- Keeps fingers and loose wires out of a gear pair that turns between two horizontal plates, 50 mm apart.
- Each piece fences the front half. A second, turned by 180° about (18, 0), closes the rear: two per machine, 120 a year.
- Datum: wheel axis, z = 0 on the lower plate.
- Wheel: tip radius 73.5 mm. Pinion: axis at (90, 0), tip radius 19.5 mm. The hubs reach z = 47.
- The lower plate has M5 threads at (−57, ±96) and (93, ±96), and air windows beyond x = ±125.
- Posts of 22 mm stand at (±130, ±130).
- No gap over 8 mm. The only load is a hand leaning on it.
- The upper plate, with the pinion, is lowered on afterwards.

One bent sheet can be wall and foot together. I cut it from 2 mm galvanised steel, which needs no paint inside a dry cabinet.

The wall is a U, 200 mm wide and 83.5 mm deep. Inside it, 6.5 mm remain beside wheel and pinion and 8.5 mm in front of the wheel. Its outer side lies at x = 118, short of the air window. It is 47 mm high, so the upper plate comes down with 3 mm to spare.

The foot, 180 mm wide, turns outward by 20 mm. Its two 5.5 mm holes, 150 mm apart, are thus reached from outside the fence. The side walls start 6 mm above the plate, which keeps their bends clear of the foot's bend.

Each half ends 0.5 mm before the middle line, so the two meet with a 1 mm gap. The largest opening is the 6 mm under the sides.

CAD program (OpenSCAD, mm):

```openscad
// Gear guard. The front half of a fence between the lower and the upper plate.
// The origin is the middle of the fence, at (18, 0) from the wheel axis; z = 0 lies on the lower plate.

$fn = 96;

CLEAR = 5.5;  // M5
SEAM = 0.5;
GUARD = [200, 168, 47];
GUARD_T = 2;
GUARD_FOOT = [180, 20];
GUARD_HOLES = [150, 192];

w = GUARD[0];
d = GUARD[1];
h = GUARD[2];
foot_w = GUARD_FOOT[0];
foot = GUARD_FOOT[1];
relief = 3 * GUARD_T;
x = w / 2;
y = -d / 2;
eps = 0.01;

// The section of sheet of thickness t that lines the inside of an outline, with inner radius r.
module bent(t, r) {
    difference() {
        offset(r = r + t) offset(delta = -r - t) children();
        offset(r = r) offset(delta = -r - t) children();
    }
}

// The fence, open at the seam.
module fence() {
    translate([0, 0, relief])
        linear_extrude(h - relief)
            intersection() {
                bent(GUARD_T, GUARD_T)
                    translate([-x, y]) square([w, d]);
                translate([-x, y]) square([w, -y - SEAM]);
            }
}

// The foot, bent out from the front wall.
module foot_plate() {
    rotate([90, 0, 90])
        linear_extrude(foot_w, center = true)
            intersection() {
                bent(GUARD_T, GUARD_T)
                    translate([y + GUARD_T - 2 * foot, 0]) square([2 * foot, 2 * h]);
                translate([y - foot, 0]) square([foot + GUARD_T, h]);
            }
}

difference() {
    union() {
        fence();
        foot_plate();
    }
    for (u = [-GUARD_HOLES[0] / 2, GUARD_HOLES[0] / 2])
        translate([u, -GUARD_HOLES[1] / 2, -eps])
            cylinder(d = CLEAR, h = GUARD_T + 2 * eps);
}
```
